In a wafer transfer arm, a 3 mm pitch round-tooth (3GT) belt, 12 mm wide, runs round this 84-tooth pulley and pulls with up to 125 N; the pulley stands still on the shoulder hub. Heights count from the hub's seat, a recess 66 mm across and 2 mm deep round a 50 mm bore: it has six M3 threads for cap screws and a 3 mm dowel standing 3 mm high, all on a 56 mm circle, the threads evenly spaced and the dowel midway between two of them, and the hub's rim round it is the belt's lower flange. The upper flange is a separate ring at 16 mm, with a 64 mm spigot 1 mm long and four M2.5 countersunk screws on a 70 mm circle; 200 pulleys a year are needed, for clean-room air and without backlash.

The pulley has to hold a belt with no play and be fixed from inside, as the belt takes up its whole outside. It is turned from 6061-T6, then toothed by milling and tumbled. The teeth are 14 mm long, so a small cutter works half from each end, clocked by the dowel hole.

The grooves have the belt tooth's own form without side clearance. The diameter over the teeth is 84 × 3 / π − 0.76 = 79.45 mm.

A 65.9 mm spigot 2 mm high fills the hub's recess, so the teeth start level with the hub's rim. The six screws press on a 3 mm web at the bottom. Above it the bore opens to 62 mm, which clears their 5.5 mm heads by 0.25 mm.

The wall outside that bore is 7.6 mm to the groove bottoms and takes the four M2.5 threads, 7 mm deep. A 64 mm recess in the top centres the flange ring.

CAD program (FreeCAD, mm):

```python
"""Shoulder pulley."""

import math
import FreeCAD as App
import Part
from FreeCAD import Vector

LEAD = 0.3  # lead-in chamfer
RING_PLAY = 0.1  # of a collar or a large ring in or on its seat
THREAD_PITCH = {2.5: 0.45, 3: 0.5, 4: 0.7, 5: 0.8}
CLEARANCE = {2.5: 2.9, 3: 3.4, 4: 4.5, 5: 5.5}
RUN_OUT = 4  # pitches of core hole under a blind thread
POINT = 140  # of the drills
DOWEL = 3
DOWEL_FIT = 0.02  # its hole is reamed so much under size where it is pressed, and over size where it slips
DOWEL_SLIP = DOWEL + DOWEL_FIT
COVER_THREAD = 7


def circle_of(d, count, start=0):
    """Evenly spaced places on a circle of diameter d."""
    turns = [math.radians(start + 360 * k / count) for k in range(count)]
    return [(d / 2 * math.cos(t), d / 2 * math.sin(t)) for t in turns]


PITCH = 3
PITCH_LINE = 0.38  # from the pulley's outside to the cords
TOOTH_H, CROWN_R, FLANK_R, FLANK_OFFSET, ROOT_R = 1.14, 0.85, 1.52, 0.61, 0.25  # a flank's centre lies so far beyond the tooth's middle
RIM_STOCK = 0.2  # on a pulley's diameter, until its teeth are cut
SHOULDER_TEETH = 84
UPPER_BELT_W = 12
PULLEY_FACE = UPPER_BELT_W + 2
HUB_BORE = 50
FLANGE_T = 2
PULLEY_SPIGOT_D, PULLEY_BORE, PULLEY_WEB = 66, 62, 3
PULLEY_H = FLANGE_T + PULLEY_FACE
PULLEY_CIRCLE = 56
PULLEY_SCREWS = circle_of(PULLEY_CIRCLE, 6, 30)
PULLEY_DOWEL = circle_of(PULLEY_CIRCLE, 1, -120)
RING_SCREWS = circle_of(70, 4, 45)
RING_SPIGOT_D, RING_SPIGOT_H = 64, 1


def section(*corners):
    """Half the section of a turned piece: corners (diameter, z), or (diameter, z, chamfer)."""
    sharp = [Vector(c[0] / 2, 0, c[1]) for c in corners]
    points = []
    for k, c in enumerate(corners):
        if len(c) == 3:
            for neighbour in (sharp[k - 1], sharp[(k + 1) % len(sharp)]):
                points.append(sharp[k] + (neighbour - sharp[k]).normalize() * c[2])
        else:
            points.append(sharp[k])
    return Part.Face(Part.makePolygon(points + points[:1]))


def turned(half):
    return half.revolve(Vector(0, 0, 0), Vector(0, 0, 1), 360)


def chord(radius, y):
    return math.sqrt(radius**2 - y**2)


def cutter(corners, up):
    return turned(section(*[(d, depth if up else -depth) for d, depth in corners]))


def blind(d, depth, core, core_depth, up=False):
    """A hole of diameter d, and under it the rest of the drilled core hole with its point."""
    tip = core_depth + core / 2 / math.tan(math.radians(POINT / 2))
    wide = [(d, 0), (d, depth), (core, depth)] if d > core else [(d, 0)]
    return cutter([(0, 0), *wide, (core, core_depth), (0, tip)], up)


def tapped(m, depth, up=False):
    return blind(m, depth, m - THREAD_PITCH[m], depth + RUN_OUT * THREAD_PITCH[m], up)


def holes(places, z, tool):
    return [tool.translated(Vector(x, y, z)) for x, y in places]


def through(places, d):
    return holes(places, -1, Part.makeCylinder(d / 2, PULLEY_H + 2))


def pitch_radius(teeth):
    return teeth * PITCH / (2 * math.pi)


def outside(teeth):
    """A pulley's diameter over its teeth."""
    return round(2 * (pitch_radius(teeth) - PITCH_LINE), 2)


def about_z(point, angle):
    return App.Rotation(Vector(0, 0, 1), angle).multVec(point)


def tooth_form(teeth, inset=0):
    """A belt's tooth, and so a pulley's groove, on +x: the ends and middles of its five arcs, anticlockwise. inset: so far inside it."""
    rim = outside(teeth) / 2
    crown = Vector(rim - TOOTH_H + CROWN_R, 0, 0)  # the arcs' centres
    flank = crown + Vector(chord(FLANK_R - CROWN_R, FLANK_OFFSET), -FLANK_OFFSET, 0)
    spread = math.acos((flank.Length**2 + (rim - ROOT_R)**2 - (FLANK_R + ROOT_R)**2) / (2 * flank.Length * (rim - ROOT_R)))
    root = about_z(Vector(flank).normalize(), math.degrees(spread)) * (rim - ROOT_R)
    low, high, top = (crown - flank).normalize(), (root - flank).normalize(), Vector(root).normalize()
    side = [*(flank + Vector(way).normalize() * (FLANK_R - inset) for way in (low, low + high, high)),
            *(root + Vector(way).normalize() * (ROOT_R + inset) for way in (top - high, top))]
    return [*(Vector(p.x, -p.y, 0) for p in reversed(side)), crown - Vector(CROWN_R - inset, 0, 0), *side]


def tooth_arcs(points):
    return [Part.Arc(*points[k:k + 3]).toShape() for k in range(0, len(points) - 1, 2)]


def grooves(teeth, z):
    """What is cut from a pulley's rim; one groove lies on +x."""
    form, step = tooth_form(teeth), 360 / teeth
    land = [about_z(Vector(outside(teeth) / 2, 0, 0), step / 2), about_z(form[0], step)]
    edges = [edge for k in range(teeth) for edge in tooth_arcs([about_z(p, k * step) for p in form + land])]
    circle = Part.Circle(Vector(0, 0, 0), Vector(0, 0, 1), outside(teeth) / 2 + RIM_STOCK)
    ring = Part.Face(Part.Wire(circle.toShape())).cut(Part.Face(Part.Wire(edges)))
    return ring.translated(Vector(0, 0, z))


spigot, rim = PULLEY_SPIGOT_D - RING_PLAY, outside(SHOULDER_TEETH) + RIM_STOCK
pulley = turned(section((HUB_BORE, 0, LEAD), (spigot, 0, 2 * LEAD), (spigot, FLANGE_T), (rim, FLANGE_T), (rim, PULLEY_H), (RING_SPIGOT_D, PULLEY_H, LEAD),
                        (RING_SPIGOT_D, PULLEY_H - RING_SPIGOT_H - LEAD), (PULLEY_BORE, PULLEY_H - RING_SPIGOT_H - LEAD), (PULLEY_BORE, PULLEY_WEB),
                        (HUB_BORE, PULLEY_WEB)))
pulley = pulley.cut(grooves(SHOULDER_TEETH, FLANGE_T).extrude(Vector(0, 0, PULLEY_FACE)))
pulley = pulley.cut(through(PULLEY_SCREWS, CLEARANCE[3])
                    + through(PULLEY_DOWEL, DOWEL_SLIP)
                    + holes(RING_SCREWS, PULLEY_H, tapped(2.5, COVER_THREAD)))

result = pulley
Part.show(result)
```
